Datum: underside of the stator stack, z = 0, minus toward the circuit board; angles from one tooth. Sizes in mm.
- Keeps four coils off the steel, and carries the board and the winding's ends.
- Stack: 6 high, four teeth 2.6 wide, slots from radius 4.5 to about 7.5, handed. A second insulator lines the slots' upper 2.8.
- Fixed tube below the stack: Ø7.4.
- Coils: 1.2 thick, wound tight over this part.
- Board: face at z −3.5, 0.8 thick.
- Three pins Ø0.5, z −0.6 to −5.1, radius 7.75, at 0°, 180° and 270°; held for good, soldered in the board. Wire is wrapped on those at 180° and 270° in the last 0.8 above it; the third only anchors the board.
- Spinning magnet: bore radius 9, down to z −1.5.
- V-0 plastic, −10 to 70 °C, 200,000 a year.

Thin walls, electrical insulation and three pins to hold point to a moulding in nylon, PA6 V0, shot round the pins.

A 0.6 mm plate covers the end of the stack. Skirts of the same thickness reach 2.8 mm into the slots with 0.1 mm of play. They follow the handed slots, so the part won't go onto a stack that is upside down. A 0.4 mm band stays bare between the two insulators, but the wire spans it 0.7 mm off the steel. Cheeks 1.3 mm high hold in the 1.2 mm coils.

Four legs, 1.2 mm thick and 3.5 mm long, seat the board level. The pins stand in thicker posts of 1.7 mm that stop at 2.7 mm, which leaves 0.8 mm of bare pin for the wire. The posts reach 8.6 mm radius, 0.4 mm from the magnet.

PA6 melts near 220 °C, so the pins have to be soldered quickly.

CAD program (CadQuery, mm):

```python
"""Lower insulator. Four legs seat the board; three shorter posts are moulded over the pins and leave room for the wire's wrap."""

import math

import cadquery as cq

HUB_Z = 8  # the magnet's lower end; like BOARD_Z, PIN_Z and STACK_Z a height above the fan's outlet face, while the part's z = 0 is the stack's underside
FOOT_D = 7.4
MAGNET_H = 9
POLES, SHEETS, SHEET_T = 4, 12, 0.5
POLE_R, POLE_SHIFT = 8.35, 0.35  # the gap tapers from 0.9 to 0.4 along each pole
CORE_R, SHOE_R, TOOTH_W, OPENING, PUNCH_R = 4.5, 7.5, 2.6, 1.2, 0.25
STACK_H = SHEETS * SHEET_T
STACK_Z = HUB_Z + (MAGNET_H - STACK_H) / 2
LINER = 0.6
LINER_PLAY = 0.1
SKIRT = 2.8
CHEEK = 1.3
COVER_R = 8.2
POST_D, POST_R, WRAP, PIN_D, PIN_L, PIN_Z = 1.7, 7.75, 0.8, 0.5, 4.5, 4.4  # terminal pins and their posts
LEG_D, LEG_ANGLE = 1.2, -20  # the board's seat
BOARD_T = 0.8
BOARD_Z = 5.2
PIN_TEETH = (2, 3, 0)


def pole_arcs(radius):
    """Four arcs, each a little off centre: the outline of the pole faces, or of what follows them."""
    reach = math.sqrt(2 * radius**2 - POLE_SHIFT**2)
    low, high = (reach - POLE_SHIFT) / 2, (reach + POLE_SHIFT) / 2
    start, middle, end = (low, -low), (radius, POLE_SHIFT), (high, high)
    outline = cq.Workplane("XY").moveTo(*start)
    for _ in range(POLES):
        outline = outline.threePointArc(middle, end)
        start, middle, end = [(-y, x) for x, y in (start, middle, end)]
        outline = outline.lineTo(*start)  # the step to the next pole
    return outline.wire()


def winding_slots(lining, height):
    """The four slots between the teeth, made smaller all round by lining. They are handed, so the insulators refuse a stack that is upside down."""
    tooth_w = TOOTH_W + 2 * lining
    openings = (
        cq.Workplane("XY")
        .polarArray(SHOE_R - 1.5 + 3.5 / 2, 180 / POLES, 360, POLES)
        .rect(3.5, OPENING)
        .extrude(height)
    )
    return (
        pole_arcs(SHOE_R - lining)
        .extrude(height)
        .cut(cq.Workplane("XY").circle(CORE_R + lining).extrude(height))
        .cut(cq.Workplane("XY").rect(2 * POLE_R, tooth_w).extrude(height))
        .cut(cq.Workplane("XY").rect(tooth_w, 2 * POLE_R).extrude(height))
        .edges("|Z")
        .filter(lambda corner: min(abs(corner.Center().x), abs(corner.Center().y)) < TOOTH_W)
        .fillet(2 * PUNCH_R)
        .union(openings)
    )


def make_upper_insulator():
    """z = 0 lies on the stack; the skirts line its slots, the cheeks keep the coils in."""
    lined = LINER + LINER_PLAY
    top = LINER + CHEEK
    outer_cheek = pole_arcs(SHOE_R).extrude(top).cut(pole_arcs(SHOE_R - LINER).extrude(top))
    inner_cheek = cq.Workplane("XY").circle(CORE_R + LINER - 0.1).circle(CORE_R - 0.1).extrude(top)
    skirts = winding_slots(LINER_PLAY, SKIRT).translate((0, 0, -SKIRT))
    return (
        cq.Workplane("XY")
        .circle(COVER_R)
        .circle(FOOT_D / 2 + 0.2)
        .extrude(LINER)
        .union(outer_cheek)
        .union(inner_cheek)
        .union(skirts)
        .cut(winding_slots(lined, SKIRT + top).translate((0, 0, -SKIRT)))
    )


def hanging_cone(diameter, length):
    """A drafted leg or post that hangs from z = 0."""
    return cq.Solid.makeCone(diameter / 2 - 0.04, diameter / 2, length, cq.Vector(0, 0, -length))


stand = STACK_Z - BOARD_Z - BOARD_T
pin_points = [
    (POST_R * math.cos(math.radians(k * 360 / POLES)), POST_R * math.sin(math.radians(k * 360 / POLES)))
    for k in PIN_TEETH
]
leg = hanging_cone(LEG_D, stand)
post = hanging_cone(POST_D, stand - WRAP)

legs = cq.Workplane("XY").polarArray(POST_R, LEG_ANGLE, 360, POLES).eachpoint(lambda loc: leg.moved(loc))
posts = cq.Workplane("XY").pushPoints(pin_points).eachpoint(lambda loc: post.moved(loc))
pins = (
    cq.Workplane("XY", origin=(0, 0, PIN_Z - STACK_Z))
    .pushPoints(pin_points)
    .circle(PIN_D / 2)
    .extrude(PIN_L)
)

result = make_upper_insulator().mirror("XY").union(legs).union(posts).cut(pins)
```
